- Smooth white outer skin on the right of a one-seat balancing vehicle. Three a year; no money for moulds.
- Positions are (forward, up, out) in mm from the floor under the drive axle, on the centreline.
- M5 supports facing outward: (−268, 743, 297), (6, 749, 313), (−218, 548, 317), (94, 548, 317).
- Foot beside the rider's heel: a 30 mm round pad at (310, 290, 174). No screw may show there.
- Rear shell: seam through (−380, 524), leaning back 6 degrees, 2 mm gap. Cowl above: from height 947.
- Armrest: runs forward from 145, over the shell's front edge. Its root is 70 wide and 54 high, centred at (145, 801, 262).
- Tyre: 356 × 68, centred 257 out. Its axle swings 220 mm round (−129, 356), from 20 to 80 degrees ahead of plumb, while the shell slides from 40 back to 160 forward.
- A dark decorative strip is let in from (246, 705) to (310, 525), 28 to 45 wide.
- A 12 mm peephole goes through the skin at (136, 549).
- Overall half width: 375 at most.

Three shells a year don't pay for an injection mould, so I vacuum-form 5 mm ABS sheet over a routed plug, trim it on the router and paint it white. Over a plug some 150 mm deep the sheet stretches to about 1.5 times its area, which leaves a wall of about 3 mm on average.

The tyre draws the lower edge. At the top of its swing it reaches 496 mm, so the edge runs at 506 and then sweeps down in an arch to the foot. I estimate 6 mm of clearance at the worst pairing of swing and slide.

Each of the four screws sits in a dimple with a flat floor of about 21 × 10 mm, which brings the skin in to its support and sinks the head. The dimples' walls slope 28 degrees and their floors have 5 mm corners, so that the sheet draws in without tearing. The holes are 6 mm for M5.

The foot has no hole; it is bonded to the pad. It is the soft spot: a heel's 100 N may move it by about 5 mm. The strip's opening is routed through.

The part in FreeCAD (millimetres):

```python
"""Right side shell."""

import math
import FreeCAD as App
import Part
from FreeCAD import Vector

WALL = 3
SEAM, SHELL_HOLE_D = 2, 6
BODY_NET = [
    [(0, -400, 420), (70, -398, 420), (120, -385, 420), (160, -355, 420), (178, -310, 420), (186, -220, 420), (190, -70, 420), (190, 40, 410), (188, 90, 395), (184, 125, 370), (179, 150, 335), (177, 170, 285), (174, 180, 230)],
    [(0, -412, 455), (72, -410, 455), (126, -396, 455), (168, -362, 455), (186, -314, 455), (194, -222, 455), (197, -70, 455), (197, 60, 455), (196, 145, 456), (192, 205, 432), (186, 250, 395), (179, 280, 325), (174, 290, 230)],
    [(0, -420, 476), (74, -418, 476), (130, -402, 476), (174, -366, 476), (191, -316, 476), (199, -224, 476), (202, -70, 476), (202, 68, 496), (200, 168, 505), (197, 245, 490), (191, 298, 438), (182, 332, 355), (175, 342, 230)],
    [(0, -513, 505), (92, -509, 505), (177, -484, 505), (249, -440, 505), (286, -368, 505), (309, -238, 505), (316, -70, 505), (311, 78, 507), (291, 186, 509), (253, 268, 499), (207, 316, 464), (187, 347, 371), (178, 356, 230)],
    [(0, -531, 512), (95, -527, 512), (185, -501, 512), (262, -452, 512), (303, -375, 512), (326, -240, 512), (333, -70, 511), (328, 80, 513), (309, 190, 514), (270, 277, 506), (220, 325, 474), (196, 355, 378), (185, 364, 230)],
    [(0, -531, 538), (95, -527, 538), (185, -501, 538), (262, -452, 538), (303, -375, 538), (326, -240, 538), (333, -70, 537), (328, 80, 536), (309, 190, 533), (270, 280, 526), (216, 334, 490), (192, 367, 384), (184, 376, 230)],
    [(0, -527, 630), (95, -523, 630), (184, -498, 630), (260, -452, 630), (299, -378, 630), (321, -243, 630), (330, -72, 630), (326, 75, 630), (310, 182, 625), (273, 268, 602), (208, 333, 540), (184, 378, 402), (180, 389, 230)],
    [(0, -531, 750), (95, -526, 750), (182, -501, 750), (254, -456, 750), (290, -384, 750), (311, -248, 750), (322, -76, 750), (320, 65, 750), (307, 168, 742), (276, 248, 708), (204, 322, 612), (171, 390, 432), (172, 404, 230)],
    [(0, -556, 870), (92, -550, 870), (174, -522, 870), (236, -468, 870), (268, -392, 870), (292, -254, 870), (308, -84, 862), (311, 52, 848), (294, 160, 832), (232, 256, 768), (140, 342, 640), (122, 412, 444), (125, 426, 230)],
    [(0, -562, 935), (88, -556, 935), (164, -528, 935), (219, -474, 935), (250, -396, 935), (276, -260, 935), (296, -96, 918), (298, 42, 884), (268, 160, 866), (186, 266, 796), (90, 356, 654), (68, 422, 450), (68, 436, 230)],
    [(0, -553, 961), (84, -547, 961), (154, -520, 961), (204, -468, 961), (232, -394, 961), (257, -262, 961), (280, -112, 948), (282, 34, 898), (245, 162, 880), (150, 272, 812), (55, 366, 662), (35, 432, 454), (35, 446, 230)],
]
SHOULDER_Z = 946
SHELL_LOW_Z = 506
SEAM_LOW, SEAM_LEAN = (-380, 524), 6  # the seam between side and rear shell: (y, z), and its lean in degrees
ARMREST_ROOT_Y = 143
SIDE_TOP = [(-142, SHOULDER_Z - 1, 30), (30, 826, 200), (ARMREST_ROOT_Y, 818, 8), (ARMREST_ROOT_Y, 771, 9), (226, 769, 30)]
SIDE_FRONT = [(300, 668, 500), (384, 420, 700), (390, 270, 18), (296, 250, 110), (214, 320, 7), (232, 338, 9), (150, 440, 200), (104, SHELL_LOW_Z, 60)]  # the arch clears the tyre at every slide of the shell and swing of the axle
SIDE_LAMP = [(232, 706, 7), (260, 704, 7), (300, 620, 400), (333, 522, 7), (288, 528, 7), (266, 620, 400)]
SIDE_DIMPLES = [(-268, 743, 300), (6, 749, 316), (-218, 548, 320), (94, 548, 320)]  # y, z, and x of the floor
SIDE_PEEP, PEEP_D = (136, 549), 12
DIMPLE_L = 24
DIMPLE_W = 13
DIMPLE_R = 5
SIDE_DIMPLE_SLOPE = 28


def outline(corners, x):
    """A closed wire at x from corners (y, z) or (y, z, radius)."""
    spots = [Vector(x, c[0], c[1]) for c in corners]
    ends, arcs = [], []
    for k, (c, p) in enumerate(zip(corners, spots)):
        back, on = (spots[k - 1] - p).normalize(), (spots[(k + 1) % len(spots)] - p).normalize()
        radius, half = c[2] if len(c) > 2 else 0, math.acos(back.dot(on)) / 2
        start, end = p + back * (radius / math.tan(half)), p + on * (radius / math.tan(half))
        ends.append((start, end))
        if radius:
            middle = p + (back + on).normalize() * (radius / math.sin(half) - radius)
            arcs.append(Part.Arc(start, middle, end).toShape())
        else:
            arcs.append(None)
    edges = []
    for arc, a, b in zip(arcs, ends, ends[1:] + ends[:1]):
        if arc:
            edges.append(arc)
        if (a[1] - b[0]).Length > 1e-6:
            edges.append(Part.LineSegment(a[1], b[0]).toShape())
    return Part.Wire(edges)


def prism(corners, low, high):
    """An outline drawn out along x from low to high."""
    return Part.Face(outline(corners, low)).extrude(Vector(high - low, 0, 0))


def smooth(points):
    """Four times as many points, on the spline that these control."""
    for _ in range(2):
        mids = [(a + b) * 0.5 for a, b in zip(points, points[1:])]
        points = [points[0], *(q for a, p, b in zip(mids, points[1:], mids[1:]) for q in (a, (a + p * 2 + b) * 0.25)), mids[-1], points[-1]]
    return points


def patch(net, rows, columns):
    """The grid of points that a half net and its mirror image give between two rows and two columns (column 0 is the middle)."""
    full = [smooth([Vector(-x, y, z) for x, y, z in row[:0:-1]] + [Vector(*p) for p in row]) for row in net]
    middle = len(full[0]) // 2
    picked = list(zip(*full))[middle + round(4 * columns[0]):middle + round(4 * columns[1]) + 1]
    return [smooth(list(column))[round(4 * rows[0]):round(4 * rows[1]) + 1] for column in picked]


def sunk(grid, depth):
    """The face lofted through a grid of points, or the one that lies a depth under it."""
    last_i, last_j, sections = len(grid) - 1, len(grid[0]) - 1, []
    for i, column in enumerate(grid):
        across = [b - a for a, b in zip(grid[max(i - 1, 0)], grid[min(i + 1, last_i)])]
        along = [column[min(j + 1, last_j)] - column[max(j - 1, 0)] for j in range(last_j + 1)]
        points = [p - u.cross(v).normalize() * depth for p, u, v in zip(column, across, along)]
        curve = Part.BSplineCurve()
        curve.interpolate(Points=points, Parameters=[float(j) for j in range(last_j + 1)])
        sections.append(Part.Wire([curve.toShape()]))
    return Part.makeLoft(sections, False, False, False, 8).Faces[0]


def dimple(floor, slope, depth):
    """The recess round a shell screw, its floor centred on a point; with a depth, what lies that far under it."""
    grow, rise = depth * math.tan(math.radians(slope / 2)), 22
    flare = rise / math.tan(math.radians(slope))
    rings = [outline([(floor.y + u * (DIMPLE_L / 2 + g), floor.z + v * (DIMPLE_W / 2 + g), DIMPLE_W / 2 + g - 0.5) for u, v in ((1, 1), (-1, 1), (-1, -1), (1, -1))], floor.x + h - depth)
             for h, g in ((0, grow), (rise, grow + flare))]
    recess = Part.makeLoft(rings, True, True)
    bottom = min(recess.Faces, key=lambda f: f.CenterOfMass.x)
    return recess.makeFillet(DIMPLE_R + depth, bottom.Edges)


def seam_y(z):
    return SEAM_LOW[0] - (z - SEAM_LOW[1]) * math.tan(math.radians(SEAM_LEAN))


SIDE_OUTLINE = [(seam_y(SHOULDER_Z - 1) + SEAM / 2, SHOULDER_Z - 1, 3), *SIDE_TOP, *SIDE_FRONT, (seam_y(SHELL_LOW_Z) + SEAM / 2, SHELL_LOW_Z, 3)]


def side_form(depth):
    """All that lies inboard of the right flank's skin, or of the face a depth under it."""
    return sunk(patch(BODY_NET, (0, 10), (3, 12)), depth).extrude(Vector(-400 - depth, 0, 0))


def side_dimples(depth):
    return [dimple(Vector(x, y, z), SIDE_DIMPLE_SLOPE, depth) for y, z, x in SIDE_DIMPLES]


def make_right_side_shell():
    shell = prism(SIDE_OUTLINE, 120, 350)
    shell = shell.common(side_form(0).cut(side_dimples(0)))
    shell = shell.cut(side_form(WALL).cut(side_dimples(WALL)))
    shell = shell.cut(prism(SIDE_LAMP, 120, 350))
    holes = [Part.makeCylinder(SHELL_HOLE_D / 2, 350, Vector(0, y, z), Vector(1, 0, 0)) for y, z, _ in SIDE_DIMPLES]
    holes.append(Part.makeCylinder(PEEP_D / 2, 350, Vector(0, *SIDE_PEEP), Vector(1, 0, 0)))
    return shell.cut(holes)


result = make_right_side_shell()
Part.show(result)
```
